Background: in a robot's wrist, each joint's gear drives the next housing through this piece. z = 0 is the gear's output face, and z points to the next housing; angles run anticlockwise as seen from the gear.

- Gear: face from 36 to 50 mm across, 36 recess 1.5 deep, eight M3 threads on a 44 circle from 0° in steps of 45°, a 3.05 hole on it at 22.5°, 4.5 deep, for a 3 mm dowel that is pressed into this part. It holds grease.
- Shaft bearing 26 x 5 at z = 0 to 5, floating endwise.
- Wire liner through the centre, 13.5 across, with a 23.9 brim.
- Fixed seal ring, 67.2 bore, at z = 0 to 2.7.
- Next housing: its end face stands at z = 4, with a 68 bore 8 deep and a 75 outside. Eight radial holes for M3 screws lie 3.6 behind that face, at 22.5°, 67.5°, 112.5°, 157.5°, 202.5°, 247.5°, 300° and 337.5°.
- 28 N m peak; 12,000 a year.

The next housing slips over this part and is screwed from the side, so the outer end is a spigot, 67.94 mm across and 7.5 long, with eight tapped holes round it. At 28 N m each screw carries 28 / (8 x 0.034) = 103 N across. One hole follows the housing's odd 300°, so the joint goes together one way only. A thin rim, 76.4 across, is the stop for the housing's face.

Toward the gear, eight M3 screws at 2.5 kN hold 8 x 2,500 x 0.15 x 0.022 = 66 N m by friction. Their heads are sunk from the spigot's end, and the radial threads stand between them.

A 36 mm pilot centres it in the gear. The bearing pocket has 0.3 mm of end float, with a step below for the liner's brim. One O-ring groove in the gear face keeps grease in, and one round the edge seals against the fixed ring. I turn it from 6061 bar, because all these fits must run true to each other.

CAD program (build123d, mm):

```python
"""Wrist output flange. The gear's output face is at z = -43.5, and the next housing lies toward -z.
The tables also hold sizes of the larger joint and of other parts, which this one does not use."""

import functools
import math
from build123d import *

PITCH = {2: 0.4, 2.5: 0.45, 3: 0.5, 4: 0.7, 5: 0.8, 6: 1, 8: 1.25}
CLEARANCE = {2: 2.4, 2.5: 2.9, 3: 3.4, 4: 4.5, 5: 5.5, 6: 6.6, 8: 8.5}
CAP_HEAD = {2: (3.8, 1.5), 2.5: (4.5, 2), 3: (5.5, 2.5), 4: (7, 3), 5: (8.5, 4), 6: (10, 5), 8: (13, 6)}  # ISO 4762: head, key
SLIP = 0.03
CENTRING = 0.004  # on the radius, for H6/h5 at the pilot
BEARING_PLAY = 0.003
BEARING_FLOAT = 0.3
SEAM_HALF = 6.5
V_TIP, V_FLANK = 3.2, 15  # a V-flange's thickness at its tip, and its flank angle
PILOT_HIGH = 2
DOWEL_D = 3
DOWEL_ANGLE = 90
DOWEL_SLOT = (3.05, 0.6, 3)  # its radial slot in the other flange: width, travel, depth


class LARGE_SEAM:  # radii
    pilot, dowel, neck, bore, tip, groove, screw, clamp, outside = 39.5, 42, 42.5, 42.8, 45.3, 46.1, 51.3, 56.7, 57.5


SPIGOT_R = 34
SPIGOT_LONG = 7.5
SEAM_SCREW_AT = 3.6
SEAM_THREAD = 7.3
PLAIN_ANGLES, SEAM_KEY = [67.5 + 90 * k for k in range(4)], 7.5  # one sunk screw stands so far out of step, and the seam fits one way only
SUNK_ANGLES = [a - 45 + SEAM_KEY * (a == PLAIN_ANGLES[-1]) for a in PLAIN_ANGLES]


class LARGE:
    name, size = "Large", 25
    r, end, seam, port = 57.5, -66, -72.5, 65.5
    rim, rim_slope, top, top_slope, crown, edge, cap_draft, cap_wall = 37.5, 21, 61.5, 9, 900, 9, 1.5, 2.2
    post_r, posts = 50, {45: 25, 135: 15, 225: 15, 315: 25}  # angle: height of the standoff under the cap
    # casting
    room_r, deck, sleeve_r, lip, boss_r, boss_top, rib = 53.4, -14, 38.5, 2.5, 3.9, 0, 3
    window, port_ring_r = (24, -8, 24), 21
    # reducer
    gear_r, ring_r, teeth_r, roller, rollers = 55, 42.5, 31.7, 5, 40
    gear_out, gear_low, brim, gear_top, seat = -59, -48, -26, -23, -18
    screw, gear_circle, gear_screws, gear_screw_long, gear_thread = 4, 51, 12, 40, 11.5
    flange_circle, flange_screws, flange_screw_long, flange_seat = 37, 12, 16, -65.5
    flange_r, flange_pilot, slide_ring = 52, 32, (-66, -62.5)
    gear_dowel, flange_dowel_angle = 10, 0
    seal_bore, cord, seal_z, seal_groove = 101, 1.5, -64.3, (50.85, 2)
    brim_seal, flange_seal = (93, 46.75), (65, 32.85)  # the grease room's O-rings: bore, and the groove's mean radius
    # shaft and motor
    bore_r, low_bearing, top_bearing, top_bearing_z = 12.5, ("6806", 30, 42, 7), ("6807", 35, 47, 7), -27
    stator_r, gap_r, rotor_r, stack, overhang = 35, 25.5, 20, (-11, 7), 6
    key, keyway, key_z = (3, 10), (1.8, 1.4), -38  # DIN 6885 A: side and length; depths in shaft and hub
    # brake, encoders and board
    brake_r, brake_z, washer_r, star_t, star_root, star_tip, wave, circlip = 15, 8.5, 21, 1.5, 23, 32, 6.5, (14.3, 1.5, 3.5)
    # The star slips at 2 N m, 200 at the joint: 1.8 times what the loaded arm asks, and under the 284 that the gear bears for a moment.
    wave_sheet, wave_turns, wave_free, wave_force = 0.5, 4, 12.2, 160
    pin_at, pin_r, star_arm, nose, coil_r, coil_high, stroke = 30, 2.5, 6, (10, 1), 6.5, 18, 3
    plate_z, plate_t, plate_hole, plate_r = 21, 3, 23, 53.5
    code_ring, code_hub, track_r = (14, 22), (22, 27.6), 46.5
    reader, reader_size, reader_r = "iC-MU200", 7, 18.5  # the chip's centre lies between the code ring's two tracks
    pole, hall_rows = 2, 4  # the master track's pole width; the spacing of the chip's two rows of Hall sensors
    board_r, notch, wire_wall = 54, (22, 41), 1.3
    sockets = {"J1": (21, 42, 90), "J2": (23, 28, 180), "J3": (28, -27, 90), "J4": (-33, 18, 90), "J5": (34, -3, 90),  # shaft bus, port bus, motor, brake, encoder: x, y, turn
               "J6": (11, 46, 90), "J7": (24, 16, 0)}
    bus_pins, pairs = (2, 1), {"J1": "J6", "J2": "J7"}  # a bus has one plug for plus and ground, and one for its pair
    ties = {"J1": (0, 41), "J2": (37, 15)}  # the post that each bus is tied to before its plug
    fused, fuse = "J2", 8  # the bus socket that lies behind the board's fuse, and its amps
    lanes, plug_high, lead_down, motor_wires = (46.5, 6), 19, 1.6, ("AWG16", 8.2, 2.2)  # the wires' places in the notch
    loop = [(-8, 30, 52), (-7, 13, 51)]  # the slack of the shaft's bus lies in a bow under the cap
    free = {"motor": 88, "brake": 30, "encoder": 125, "port": 70, "J1": 27, "J2": 24, "J6": 19, "J7": 20}  # free lengths of the leads, and of each bus from its tie to its plug


class WRIST:
    name, size = "Wrist", 14
    r, end, seam, port = 38.5, -46, -47.5, 52.2
    rim, rim_slope, top, top_slope, crown, edge, cap_draft, cap_wall = 25, 23, 57.5, 0, 700, 9, 3, 2
    post_r, posts = 31, {60: 25, 180: 25, 300: 25}
    # casting
    room_r, deck, sleeve_r, lip, boss_r, boss_top, rib = 34.8, -13, 27.5, 2, 3.1, -3, 5
    window, port_ring_r = (18, -8, 20), 17
    # reducer
    gear_r, ring_r, teeth_r, roller, rollers = 35, 25, 17.8, 3, 36
    gear_out, gear_low, brim, gear_top, seat = -43.5, -36.5, -22.5, -20, -16.5
    screw, gear_circle, gear_screws, gear_screw_long, gear_thread = 3, 32, 9, 25, 7
    flange_circle, flange_screws, flange_screw_long, flange_seat = 22, 8, 10, -47.5
    flange_r, flange_pilot, slide_ring = 33.5, 18, (-46.2, -43.5)
    gear_dowel, flange_dowel_angle = 8, 22.5
    seal_bore, cord, seal_z, seal_groove = 65, 1, -45.2, (32.8, 1.5)
    brim_seal, flange_seal = (57, 28.75), (37, 18.85)
    # shaft and motor
    bore_r, low_bearing, top_bearing, top_bearing_z = 7.25, ("6803", 17, 26, 5), ("6704", 20, 27, 4), -22
    stator_r, gap_r, rotor_r, stack, overhang = 25, 17.5, 13, (-11, 3), 4.5
    key, keyway, key_z = (2, 8), (1.2, 1), -30
    # brake, encoders and board
    brake_r, brake_z, washer_r, star_t, star_root, star_tip, wave, circlip = 10, 4, 14, 1.2, 17, 24, 4.5, (9.5, 1.2, 2.6)
    wave_sheet, wave_turns, wave_free, wave_force = 0.25, 3, 9, 33  # the star slips at 0.28 N m, the gear's peak; the loaded wrist turns the shaft back with 0.1
    pin_at, pin_r, star_arm, nose, coil_r, coil_high, stroke = 22.5, 1.5, 4.5, (8, 0.75), 5.5, 16, 2.5
    plate_z, plate_t, plate_hole, plate_r = 14, 2, 16, 34.8
    code_ring, code_hub, track_r = (8, 15), (14.5, 19.7), 28.3
    reader, reader_size, reader_r = "iC-MU", 5, 11.25
    pole, hall_rows = 1.28, 3.6
    board_r, notch, wire_wall = 35, (16, 26.5), 1
    sockets = {"J1": (2, 29, 90), "J2": (13, 17, 0), "J3": (20.5, -15, 90), "J4": (-23, 10, 90), "J5": (19, -1, 90)}
    bus_pins, pairs = (1, 2, 3, 4), {}
    ties = {"J1": (1.5, 18.5), "J2": (22.5, 10.5)}
    fused, fuse = "J1", 4
    lanes, plug_high, lead_down, motor_wires = (30.5, 4.5), 17, 1.1, ("AWG20", 4.4, 1.5)
    loop = [(-7, 10, 47), (-12, 1, 49), (-6, -5, 47)]
    free = {"motor": 63, "brake": 25, "encoder": 100, "port": 60, "J1": 16, "J2": 16}


FACE_GROOVE = (1.5, 0.75)
FLANGE_DOWEL_DEPTH = 4
SLEEVE_RECESS = 2.5
FLIP, ALONG_X = Rot(180, 0, 0), Rot(0, 90, 0)


def tan(degrees):
    return math.tan(math.radians(degrees))


def polar(radius, angle):
    return radius * math.cos(math.radians(angle)), radius * math.sin(math.radians(angle))


def spaced(count):
    """Even angles that leave 0 free."""
    return [360 / count * (k + 0.5) for k in range(count)]


def circle_of(radius, angles, z, turn=Location()):
    return [Pos(*polar(radius, a), z) * turn for a in angles]


def radial(radius, angles, z):
    """Places whose z points outward."""
    return [Rot(0, 0, a) * Pos(radius, 0, z) * ALONG_X for a in angles]


def outline(profile):
    """Corners (r, z), (r, z, chamfer) or (r, z, -fillet) as points (r, z, centre of the arc that ends there)."""
    points = []
    for before, (r, z, *size), after in zip(profile[-1:] + profile[:-1], profile, profile[1:] + profile[:1]):
        if not size:
            points.append((r, z, None))
            continue
        at = Vector(r, z)
        a, b = ((Vector(*p[:2]) - at).normalized() for p in (before, after))
        half = math.radians(a.get_angle(b)) / 2
        reach = size[0] if size[0] > 0 else -size[0] / math.tan(half)
        centre = None if size[0] > 0 else tuple(at - (a + b).normalized() * size[0] / math.sin(half))[:2]
        points += [(*tuple(at + a * reach)[:2], None), (*tuple(at + b * reach)[:2], centre)]
    return points


def section_of(profile, plane=Plane.XZ):
    points = outline(profile)
    with BuildSketch(plane) as sketch:
        with BuildLine():
            for start, (r, z, centre) in zip(points[-1:] + points[:-1], points):
                if centre:
                    chord = (Vector(*start[:2]) + Vector(r, z)) / 2 - Vector(centre)
                    ThreePointArc(start[:2], Vector(centre) + chord.normalized() * math.dist(centre, (r, z)), (r, z))
                else:
                    Line(start[:2], (r, z))
        make_face()
    return sketch.sketch


def turned(profile):
    with BuildPart() as piece:
        revolve(section_of(profile), Axis.Z)
    return piece.part


def ring_profile(inner, outer, low, high, edge=None):
    return [(r, z, edge) if edge and r else (r, z) for r, z in ((inner, low), (outer, low), (outer, high), (inner, high))]


def ring(inner, outer, low, high, edge=None):
    return turned(ring_profile(inner, outer, low, high, edge))


def drill_depth(d, depth):
    return depth + 3 * PITCH[d]


@functools.cache
def tapped(d, depth):
    """A blind tapped hole, down from z = 0."""
    core, deep = (d - PITCH[d]) / 2, drill_depth(d, depth)
    return turned([(0, 0.5), (d / 2, 0.5), (d / 2, -depth), (core, -depth), (core, -deep), (0, -deep - core * tan(20))])


def pilot_hole(d, depth):
    return round(d - 0.2, 2), depth + 0.6


def reamed(d, depth):
    """A blind H7 hole, down from z = 0."""
    drill, deep = pilot_hole(d, depth)
    return turned([(0, 0.5), (d / 2, 0.5), (d / 2, -depth), (drill / 2, -depth), (drill / 2, -deep), (0, -deep - drill / 2 * tan(20))])


def counterbored(d, depth, head, above):
    """A hole down from a screw's seat at z = 0, and the room for its head."""
    return turned([(0, above), (head / 2, above), (head / 2, 0), (d / 2, 0), (d / 2, -depth), (0, -depth)])


def at_each(places, shape):
    return [place * shape for place in places]


def flank(seam, radius):
    return V_TIP + (seam.tip - radius) * tan(V_FLANK)


def v_flange(seam, face, way):
    """A clamp flange from its seam face back to the root of its neck; way: the side on which the piece lies."""
    return [(seam.tip, face, 0.3), (seam.tip, face + way * V_TIP), (seam.neck, face + way * flank(seam, seam.neck)), (seam.neck, face + way * SEAM_HALF)]


def dowel_place(seam, face, angle=DOWEL_ANGLE):
    return Rot(0, 0, angle) * Pos(seam.dowel, 0, face)


def dowel_slot(place):
    wide, travel, deep = DOWEL_SLOT
    with BuildPart() as slot:
        with BuildSketch(Plane(place)):
            SlotCenterToCenter(travel, wide)
        extrude(amount=deep, both=True)
    return slot.part


def flange_angles(j):
    return spaced(j.flange_screws) if j is LARGE else range(0, 360, 360 // j.flange_screws)


def flange_dowel_place(j):
    return Pos(*polar(j.flange_circle, j.flange_dowel_angle), j.gear_out)


def sleeve_seat(j):
    return j.gear_out - j.low_bearing[3] - SLEEVE_RECESS


def seal_groove(j):
    root, wide = j.seal_groove
    return [(r, j.seal_z + side * wide / 2) for r, side in ((j.flange_r, -1), (root, -1), (root, 1), (j.flange_r, 1))]


def face_groove(seal, z):
    wide, deep = FACE_GROOVE
    return ring(seal[1] - wide / 2, seal[1] + wide / 2, z - deep, z + deep)


def output_flange_profile(j):
    top, pocket, floor = j.gear_out, j.low_bearing[2] / 2 + BEARING_PLAY, j.gear_out - j.low_bearing[3] - BEARING_FLOAT
    hole, recess, pilot = j.bore_r - 0.2, j.seam + PILOT_HIGH + 0.2, j.flange_pilot - CENTRING
    if j is LARGE:
        outside = [(hole, recess), (LARGE_SEAM.pilot, recess), (LARGE_SEAM.pilot, j.seam, 0.4), *v_flange(LARGE_SEAM, j.seam, 1), (j.flange_r, j.end)]
    else:
        tip, rim = j.seam - SPIGOT_LONG, j.r - 0.3
        outside = [(hole, tip + 2), (27, tip + 2), (27, tip), (SPIGOT_R - SLIP, tip, 0.6), (SPIGOT_R - SLIP, j.seam), (rim, j.seam), (rim, j.end - 0.4), (j.flange_r, j.end - 0.4)]
    return [*outside, *seal_groove(j), (j.flange_r, top, 0.6), (pilot, top), (pilot, top + 1.2, 0.3), (pocket, top + 1.2, 0.5), (pocket, floor), (pocket - 1, floor),
            (pocket - 1, sleeve_seat(j)), (hole, sleeve_seat(j))]


j = WRIST

with BuildPart() as flange:
    revolve(section_of(output_flange_profile(j)), Axis.Z)
    seats = circle_of(j.flange_circle, flange_angles(j), j.flange_seat, FLIP)
    add(at_each(seats, counterbored(CLEARANCE[j.screw], 12, CAP_HEAD[j.screw][0] + 0.5, 12)), mode=Mode.SUBTRACT)
    add(flange_dowel_place(j) * reamed(DOWEL_D, FLANGE_DOWEL_DEPTH), mode=Mode.SUBTRACT)
    add(face_groove(j.flange_seal, j.gear_out), mode=Mode.SUBTRACT)
    if j is LARGE:
        add(dowel_slot(dowel_place(LARGE_SEAM, j.seam)), mode=Mode.SUBTRACT)
    else:
        add(at_each(radial(SPIGOT_R, SUNK_ANGLES + PLAIN_ANGLES, j.seam - SEAM_SCREW_AT), tapped(3, SEAM_THREAD)), mode=Mode.SUBTRACT)

result = flange.part
```
